In a 600/5 A split measuring transformer, this part carries the flux through two coils and round the top of the busbar opening. A shorter counterpart closes the magnetic circuit from below.
- Heights from the transformer's base; legs centred 36 mm either side of the middle.
- Joint with the counterpart: flat, at height 26, pressed together with about 65 N.
- Coil formers slide on from the open end. Their bores are 10.9 x 20.6 mm at the tightest, from height 36.2 to 92.8.
- The cross member, with 0.15 mm of tape round it, lies in housing notches from 100.35 to 111.25.
- Duty: 1.5 V at 50 Hz over 120 turns. Each 0.01 mm of air at the joints takes about 0.3% of the primary's ampere-turns.
- Core material must suit a EUR 18 transformer. 30,000 a year.

Low error at a low price points to grain-oriented steel, with the flux running along the grain all the way round. Stacked U laminations would cross the grain in the legs or the cross member. So I wind strip into a ring, anneal and bond it, and cut it in two; this is the deep half.

The section is 10 mm of build by 20 mm of strip width. With about 190 mm² of iron the peak is 1.5 / (4.44 x 50 x 120 x 0.00019) = 0.3 T, which keeps the joints' share of the error small. It also leaves the formers room for one extra lap of strip.

The U is 82 mm wide and its legs reach 85 mm from the joint to the top. Corners are 3 mm inside and 13 mm outside, since strip won't wind round a sharp corner. Both end faces lie in one plane and are ground and lapped. The part stays with the counterpart cut from its own ring, so that the laps line up.

The model, in build123d:

```python
"""Main core. y is the height above the joint, which lies 26 above the transformer's base; z runs along the strip's width."""

from build123d import *

CORE_BUILD = 10
CORE_W = 20
CORE_R = 3
LEG_X, CORE_BOTTOM, CORE_CUT, CORE_TOP = 36, 8, 26, 111
CORE_IN, CORE_OUT = LEG_X - CORE_BUILD / 2, LEG_X + CORE_BUILD / 2


def band(width, bottom, top, x=0, r=0):
    """A rectangle between two heights on the centre line, or a pair of them at +x and -x."""
    with BuildSketch() as sketch:
        with Locations(*[(at, (bottom + top) / 2) for at in sorted({-x, x})]):
            Rectangle(width, top - bottom)
        if r:
            fillet(sketch.vertices(), r)
    return sketch.sketch


keep = Keep.TOP
stock = 0

with BuildPart() as core:
    with BuildSketch():
        bottom, top = CORE_BOTTOM - CORE_CUT, CORE_TOP - CORE_CUT
        add(band(2 * CORE_OUT, bottom, top, r=CORE_R + CORE_BUILD))
        add(band(2 * CORE_IN, bottom + CORE_BUILD, top - CORE_BUILD, r=CORE_R), mode=Mode.SUBTRACT)
    extrude(amount=CORE_W / 2, both=True)
    split(bisect_by=Plane.ZX.offset(stock), keep=keep)

result = core.part
```
